The rear plate of an air-operated tube chuck. It centres the chuck on its spindle and carries the jaw cylinders. z = 0 is the spindle's nose face, positive toward the jaws.

- Spindle nose: 120 mm face with a centring bore of 68 mm, 6 mm deep.
- Four M8 screws from the front pass through to the spindle at (±35.5, ±35.5).
- Four cylinders stand on the front, at 42 mm radius, on the x and y axes; each has an M12 stud 16 mm long and pushes up to 1.6 kN.
- A tubular barrel, 170 mm outside and 150 mm inside, begins at z = 4. Eight M6 screws hold it radially at z = 12, at 30 and 60 degrees in each quadrant.
- Eight 4 mm air hoses come through the middle, within an 11 mm radius.
- Half of a 150 kg tube hangs 333 mm ahead of the nose.
- 120 a year.

Everything that must run true is round and shares one axis, so this is a turned part in C45 with its holes drilled afterwards.

A spigot of 67.96 mm, 5 mm long, enters the spindle's bore and stops 1 mm short of its bottom, so the faces meet. In front, a 170 mm rim 4 mm thick stops the barrel, and a 149.94 mm shoulder centres it. That shoulder is 16 mm long, which puts the radial M6 threads in its middle.

The plate is 20 mm thick in all. The cylinders' 16 mm studs therefore screw in fully and cannot touch the spindle behind. Their holes also miss the spigot by 2 mm.

The hanging tube makes 736 N x 0.333 m = 245 N m. Across screws 71 mm apart that is about 1.7 kN each, small for M8. The 24 mm centre bore lets the hoses through.

The model, in CadQuery:

```python
"""Chuck back."""

import cadquery as cq

CLEAR = {3: 3.4, 4: 4.5, 5: 5.5, 6: 6.6, 8: 9, 10: 11, 12: 13.5, 16: 17.5}
SPIGOT = 68
NOSE_BOLTS = [(x, y) for x in (-35.5, 35.5) for y in (-35.5, 35.5)]
CHUCK_D, CHUCK_BORE = 170, 150
CHUCK_BACK_T = 20
BARREL_SPAN, BARREL_SCREWS, BARREL_ANGLES = (4, 173), (12, 166.5), [angle for angle in range(0, 360, 30) if angle % 90]
JAW_CYLINDER_R = 42


def radial_hole(d, start, angle, z):
    """A cutter that runs outward from the z axis at that angle and height."""
    return (
        cq.Workplane("YZ", origin=(start, 0, z))
        .circle(d / 2)
        .extrude(CHUCK_D - start)
        .rotate((0, 0, 0), (0, 0, 1), angle)
    )


CHUCK_FIT = CHUCK_BORE / 2 - 0.03
CHUCK_BACK_PROFILE = [(12, -5), (SPIGOT / 2 - 0.5, -5), (SPIGOT / 2 - 0.02, -4.5), (SPIGOT / 2 - 0.02, 0), (CHUCK_D / 2 - 1, 0), (CHUCK_D / 2, 1), (CHUCK_D / 2, BARREL_SPAN[0]),
                      (CHUCK_FIT, BARREL_SPAN[0]), (CHUCK_FIT, CHUCK_BACK_T - 1), (CHUCK_FIT - 1, CHUCK_BACK_T), (12, CHUCK_BACK_T)]

back = (
    cq.Workplane("XZ")
    .polyline(CHUCK_BACK_PROFILE)
    .close()
    .revolve(360, (0, 0, 0), (0, 1, 0))
    .faces(">Z")
    .workplane(origin=(0, 0, 0))
    .pushPoints(NOSE_BOLTS)
    .hole(CLEAR[8])
    .faces(">Z")
    .workplane(origin=(0, 0, 0))
    .polarArray(JAW_CYLINDER_R, 0, 360, 4)
    .hole(12)
)
for angle in BARREL_ANGLES:
    back = back.cut(radial_hole(6, CHUCK_FIT - 12, angle, BARREL_SCREWS[0]))

result = back
```
